The turning table of a small gearbox carries 500 N and 20 N m of tilt, passes 40 N m at peak, and stands 22 mm high from its underside, the datum, to its face. Fixtures locate over its 70 mm diameter with six M4 screws and two 5 mm dowels on a 62.5 mm circle; from below, a gear is fixed with six M3 screws and two 3 mm pins on a 64 mm circle, and a flag takes two M2.5 screws in the side, 15 mm up and 24 degrees apart. Inside, forty 4 x 3.8 mm rollers run on a 52 mm circle 4.5 mm up, round a fixed 51 mm ring that ends 9 mm up and continues as a 40 mm sleeve, where a 52 x 5 mm seal belongs; another seal's lip runs on the outside at about 8.3 mm. We need 1,200 a year.

The gear's M3 threads pass within 1.5 mm of the rollers' groove, which leaves no wall for a separate race, so the ring is itself the bearing's outer race: 100Cr6, turned from tube, drilled and tapped soft, through-hardened, and ground on every face that runs, seals or locates.

A one-piece race has no joint round it, but the rollers must still get in. Their diagonal is 5.5 mm, so a 6 mm radial hole at race height passes them. Its top edge is at 7.5 mm, below the outer seal's lip. A 2 mm hole right through the ring's height takes the pin that holds the plug for this opening.

The 53 mm bore leaves 1 mm round the fixed ring. Above it, a rib of 49 mm bore supports the inner seal, which sits 3.5 mm below the face in a 52 mm recess. The M4 threads are 8.5 mm deep and the M3 threads 7.2 mm. They share the same angles, and about 2 mm of steel stays between their drill points.

The part in build123d (millimetres):

```python
"""Output ring, from its underside at z = 0; the constants that end in _Z count from the gearbox's mounting face, 10 lower."""

import math
from build123d import *

EDGE = 0.3  # broken edges and the mouths of holes
LEAD = 0.5  # lead-in on pilots and seats
ROOT = 0.5  # radius in the inside corners of hardened pieces
DRILL_POINT = 140
PITCH = {2.5: 0.45, 3: 0.5, 4: 0.7}  # ISO metric coarse threads
RUN_OUT = 2.5  # pitches of drilled hole beyond a thread
DOWEL_D = 5  # H7, for ISO 8734 pins in the output face
SEAL_W = 5
INNER_SEAL_SUNK = 3.5  # below the output face
ROLLER_D = 4
ROLLER_CIRCLE, RACE_Z = 52, 14.5
RING_GAP = 1  # between the lands of the two rings
RACE_RELIEF_W, RACE_RELIEF = 1, 0.2  # groove at the root of each vee, and its depth past the apex
VEE = ROLLER_D / math.sqrt(2)  # from a roller's centre to the apex of a vee
RING_D, RECESS_D, FACE_Z = 70, 52, 32
RING_Z = 10  # its underside
RIB_D, RIB_Z = 49, 20  # shoulder under the inner seal
FACE_CIRCLE, FACE_M, FACE_HOLES = 62.5, 4, 6
FACE_THREAD_DEPTH, FACE_DOWEL_DEPTH = 8.5, 6.5
PLUG_PIN_D, PLUG_ANGLE = 2, 150
PLUG_D = 6
RING_H = FACE_Z - RING_Z
RING_BORE = ROLLER_CIRCLE + RING_GAP
RING_RACE = RACE_Z - RING_Z
INNER_SEAL_Z = FACE_Z - INNER_SEAL_SUNK - SEAL_W
GEAR_CIRCLE = 64  # midway between the raceway's root and the outside of the ring
GEAR_M = 3
GEAR_SCREWS = 6
GEAR_THREAD_DEPTH = 7.2
GEAR_PIN_D = 3
GEAR_PIN_DEPTH = 6.5
SEAM = 0.2  # mouths of the flag's screw holes
FLAG_M, FLAG_SCREW_Z, FLAG_SCREW_ANGLE = 2.5, 25, 12
FLAG_THREAD_DEPTH = 5
DOWN = (Align.CENTER, Align.CENTER, Align.MAX)


def polar(radius, angle):
    return radius * math.cos(math.radians(angle)), radius * math.sin(math.radians(angle))


RING_HOLES = [polar(FACE_CIRCLE / 2, k * 360 / FACE_HOLES) for k in range(FACE_HOLES)]
RING_DOWELS = [(0, s * FACE_CIRCLE / 2) for s in (1, -1)]
GEAR_HOLES = [polar(GEAR_CIRCLE / 2, k * 360 / GEAR_SCREWS) for k in range(GEAR_SCREWS)]
GEAR_PINS = [(0, s * GEAR_CIRCLE / 2) for s in (1, -1)]
PLUG_PIN = polar(FACE_CIRCLE / 2, PLUG_ANGLE)
FLAG_ANGLES = [-90 + s * FLAG_SCREW_ANGLE for s in (1, -1)]


def from_above(points, z):
    return [Location((x, y, z)) for x, y in points]


def from_below(points, z):
    return [Location((x, y, z), (180, 0, 0)) for x, y in points]


def radial(angle, radius, z):
    """A place on a round wall, with its Z pointing outward."""
    return Plane((*polar(radius, angle), z), x_dir=(0, 0, 1), z_dir=(*polar(1, angle), 0)).location


def point_length(d):
    return d / 2 / math.tan(math.radians(DRILL_POINT / 2))


def drill_depth(m, thread_depth):
    return thread_depth + RUN_OUT * PITCH[m]


def plain_hole(d, depth, mouth=EDGE):
    """A flat-bottomed hole with a chamfered mouth, down from each current location."""
    Cylinder(d / 2, depth, align=DOWN, mode=Mode.SUBTRACT)
    if mouth:
        Cone(d / 2, d / 2 + mouth, mouth, align=DOWN, mode=Mode.SUBTRACT)


def drilled_hole(d, depth, mouth=EDGE):
    """A blind hole that ends in the drill's point."""
    plain_hole(d, depth, mouth)
    with Locations((0, 0, -depth)):
        Cone(0, d / 2, point_length(d), align=DOWN, mode=Mode.SUBTRACT)


def tapped_hole(m, depth, mouth=EDGE):
    plain_hole(m, depth, mouth)
    drilled_hole(m - PITCH[m], drill_depth(m, depth), mouth=0)


def half_section(points):
    """The face that a turned piece is revolved from; points are (radius, height), with a third size where the corner is rounded."""
    with BuildSketch(Plane.XZ) as section:
        with BuildLine():
            Polyline(*[p[:2] for p in points], close=True)
        make_face()
        for r, z, corner in (p for p in points if len(p) == 3):
            fillet(section.vertices().sort_by_distance((r, z, 0))[0], corner)
    return section.sketch


def raceway(z, side, stock=0):
    """The vee of one ring from its lower to its upper land; side is 1 in the output ring and -1 on the inner ring."""
    apex = VEE - stock * math.sqrt(2)
    lower = [(RING_GAP / 2, RING_GAP / 2 - apex), (apex - RACE_RELIEF_W / 2, -RACE_RELIEF_W / 2), (VEE + RACE_RELIEF, -RACE_RELIEF_W / 2)]
    return [(ROLLER_CIRCLE / 2 + side * r, z + h) for r, h in lower + [(r, -h) for r, h in lower[::-1]]]


outer, bore, recess = RING_D / 2, RING_BORE / 2, RECESS_D / 2
rib_low, rib_high = RIB_Z - RING_Z, INNER_SEAL_Z - RING_Z
with BuildPart() as ring:
    revolve(half_section([
        (outer - LEAD, 0), (outer, LEAD), (outer, RING_H - LEAD), (outer - LEAD, RING_H), (recess + EDGE, RING_H), (recess, RING_H - EDGE),
        (recess, rib_high, ROOT), (RIB_D / 2, rib_high), (RIB_D / 2, rib_low), (bore, rib_low, ROOT),
        *raceway(RING_RACE, 1)[::-1], (bore, EDGE), (bore + EDGE, 0),
    ]), Axis.Z)
    with Locations(*from_above(RING_HOLES, RING_H)):
        tapped_hole(FACE_M, FACE_THREAD_DEPTH)
    with Locations(*from_above(RING_DOWELS, RING_H)):
        drilled_hole(DOWEL_D, FACE_DOWEL_DEPTH)
    with Locations(*from_above([PLUG_PIN], RING_H)):
        plain_hole(PLUG_PIN_D, RING_H)
    with Locations(*[radial(a, outer, FLAG_SCREW_Z - RING_Z) for a in FLAG_ANGLES]):
        tapped_hole(FLAG_M, FLAG_THREAD_DEPTH, mouth=SEAM)
    with Locations(*from_below(GEAR_HOLES, 0)):
        tapped_hole(GEAR_M, GEAR_THREAD_DEPTH)
    with Locations(*from_below(GEAR_PINS, 0)):
        drilled_hole(GEAR_PIN_D, GEAR_PIN_DEPTH)
    with Locations(radial(PLUG_ANGLE, outer, RING_RACE)):
        plain_hole(PLUG_D, outer - RIB_D / 2, mouth=0)  # the rollers go in here

result = ring.part
```
